Four roller stands on each machine need a front plate, so we make 120 a year. The plate stands on the deck and closes the stand toward the operator. Heights are from the deck, widths from the plate's middle.

Two cross plates, 120 mm wide and 20 mm thick, meet its inner face at heights of 70 and 380 mm. Each has M8 threads at ±49 mm. At the same two heights, on the middle line, an M12 pressure screw works through the plate and pushes a roller inward. On the hardest-loaded stand each screw pushes back with 1.9 kN.

M8 screws come up through the 15 mm deck at ±28 mm, 7.5 mm from the inner face, and reach 15 mm into the part.

Behind it stands an 80 mm roller whose face runs from 105 to 345 mm. Operators have to see it and wipe it from the front. Nothing may rise above 400 mm.

Each pressure screw bends the plate between two M8 screws 98 mm apart. With 1.9 kN in the middle that is 47 N m. The weak place is the strip above the opening, 30 mm high and only 18 mm beside the M12 thread. At 15 mm thickness it sees 69 MPa, well within 6061-T6.

The M12 threads are cut straight into the plate and use its full 15 mm. The opening is 80 mm wide and runs from 95 to 360 mm, so the whole roller face can be seen and reached. Its corners have a 10 mm radius for the cutter.

The M8 heads are sunk 8.5 mm and lie flush where hands work. The foot is tapped 22 mm deep in the middle of its edge. The plate is 120 x 390 mm, flush with the cross plates, milled in two set-ups and anodised.

The model, in FreeCAD:

```python
"""Stand front plate, drawn lying on its inner face: y is the height from the deck, and the outer face lies at z = SIDE_T."""

import FreeCAD as App
import Part
from FreeCAD import Vector

Y = Vector(0, 1, 0)
Z = Vector(0, 0, 1)
SIDES = (-1, 1)
PITCH = {3: 0.5, 4: 0.7, 5: 0.8, 6: 1, 8: 1.25, 10: 1.5, 12: 1.75, 16: 2}
CORE = {3: 2.5, 4: 3.3, 5: 4.2, 6: 5, 8: 6.8, 10: 8.5, 12: 10.2, 16: 14}
CLEAR = {3: 3.4, 4: 4.5, 5: 5.5, 6: 6.6, 8: 9, 10: 11}
COUNTERBORE = {3: 6.5, 4: 8, 5: 10, 6: 11, 8: 14}
STAND_W, STAND_H, SIDE_T, CROSS_T = 120, 390, 15, 20
CROSS_Z = 60
CROSS_LEVELS = (CROSS_Z + CROSS_T / 2, STAND_H - CROSS_T / 2)
CROSS_SCREW_Y, STAND_FOOT_Y, SIDE_SINK = 49, 28, 8.5
FRONT_WINDOW = (80, 95, 360)
WINDOW_R = 10
NIP_THREAD = 12


def sink(shape, points, way, d, depth):
    for p in points:
        shape = shape.cut(Part.makeCylinder(d / 2, depth, Vector(*p), way))
    return shape


def tap(shape, points, way, size, depth, through=False):
    """Tapped holes; a blind one is drilled three pitches deeper."""
    shape = sink(shape, points, way, size, depth)
    if not through:
        shape = sink(shape, points, way, CORE[size], depth + 3 * PITCH[size])
    return shape


def counterbore(shape, points, way, size, depth, head):
    """Through holes for cap screws, whose heads lie `head` deep."""
    shape = sink(shape, points, way, CLEAR[size], depth)
    return sink(shape, points, way, COUNTERBORE[size], head)


width, low, high = FRONT_WINDOW
window = Part.makeBox(width, high - low, SIDE_T, Vector(-width / 2, low, 0))
window = window.makeFillet(WINDOW_R, [e for e in window.Edges if e.BoundBox.ZLength > SIDE_T / 2])

plate = Part.makeBox(STAND_W, STAND_H, SIDE_T, Vector(-STAND_W / 2, 0, 0))
plate = plate.cut(window)
plate = counterbore(plate, [(s * CROSS_SCREW_Y, z, SIDE_T) for s in SIDES for z in CROSS_LEVELS], -Z, 8, SIDE_T, SIDE_SINK)
plate = tap(plate, [(s * STAND_FOOT_Y, 0, SIDE_T / 2) for s in SIDES], Y, 8, 22)
plate = tap(plate, [(0, z, SIDE_T) for z in CROSS_LEVELS], -Z, NIP_THREAD, SIDE_T, through=True)

result = plate
Part.show(result)
```
